Operators read four lamps and press a test button on this panel, which closes the front of an instrument case.

Positions are seen from the front, x from the case's centreline and z from its underside. The opening is 251 mm wide and runs from z 2 to z 68 with 10 mm corner radii. Two M3 screws hold the panel to rails at x ±120.5, z 15; expect 0.5 mm of scatter there. The rail ends back the panel from z 12 to z 42.

A circuit board hangs behind on two clinched standoffs with 5.4 mm shanks, at x ±54, z 35. Its 5 mm lamps are at x -42, -26, -10 and 6, and its 9 mm button at x 37, all at z 35. The button's stroke is 0.5 mm and a firm press is 10 N. The panel shouldn't give way by more than the stroke.

An earth lead needs a clinched stud, 4 mm shank, at (-100, 50). Isopropanol wipes. 300 a year.

A press on the button should move the button, not the panel. As a beam 241 mm long between its screws, a 3 mm aluminium panel 65 mm high gives about 0.23 mm under 10 N at x 37. At 2 mm it would give 27/8 as much, 0.8 mm, more than the button's whole stroke. So it is 3 mm.

It has no bends, so I can use the harder 6061-T6, laser-cut and powder-coated. The outline is 250 x 65 mm with 9.5 mm corners, 0.5 mm clear of the opening all round.

The lamp holes are 6 mm and the button hole 10 mm, which leaves 0.5 mm round each part for the board's position and the paint. The rail holes are 4 mm for M3, for the scatter of the case. The standoff and stud holes match their shanks, and both are clinched in before coating. Their threads, and the panel round the stud on the inside, are masked from the powder, so that the screws and nut run freely and the earth lead meets bare metal.

The model, in build123d:

```python
"""Front panel, laid flat with its outer face up: heights from the case's underside run along y."""

from build123d import *

WIDTH = 255
HEIGHT = 70
SHEET = 2
CORNER = 12
PANEL = 3
PANEL_GAP = 0.5
MID_Z = HEIGHT / 2
SHELL_SCREW_Z = 15
PANEL_SCREW_X = 120.5
M3_LOOSE = 4
LAMP_X = (-42, -26, -10, 6)
BUTTON_X = 37
STANDOFF_X = (-54, 54)
STANDOFF_D = 5.4
STUD_D = 4
FRONT_STUD = (-100, 50)


def pair(pitch):
    return GridLocations(pitch, 1, 2, 1)


def panel_blank():
    """Outer face at z = 0."""
    with BuildPart() as panel:
        with BuildSketch():
            inset = SHEET + PANEL_GAP
            with Locations((0, MID_Z)):
                RectangleRounded(WIDTH - 2 * inset, HEIGHT - 2 * inset, CORNER - inset)
            with Locations((0, SHELL_SCREW_Z)), pair(2 * PANEL_SCREW_X):
                Circle(M3_LOOSE / 2, mode=Mode.SUBTRACT)
        extrude(amount=-PANEL)
    return panel.part


with BuildPart() as panel:
    add(panel_blank())
    for places, d in ((LAMP_X, 6), ([BUTTON_X], 10), (STANDOFF_X, STANDOFF_D)):
        with Locations(*[(x, MID_Z) for x in places]):
            Hole(d / 2)
    with Locations(FRONT_STUD):
        Hole(STUD_D / 2)

result = panel.part
```
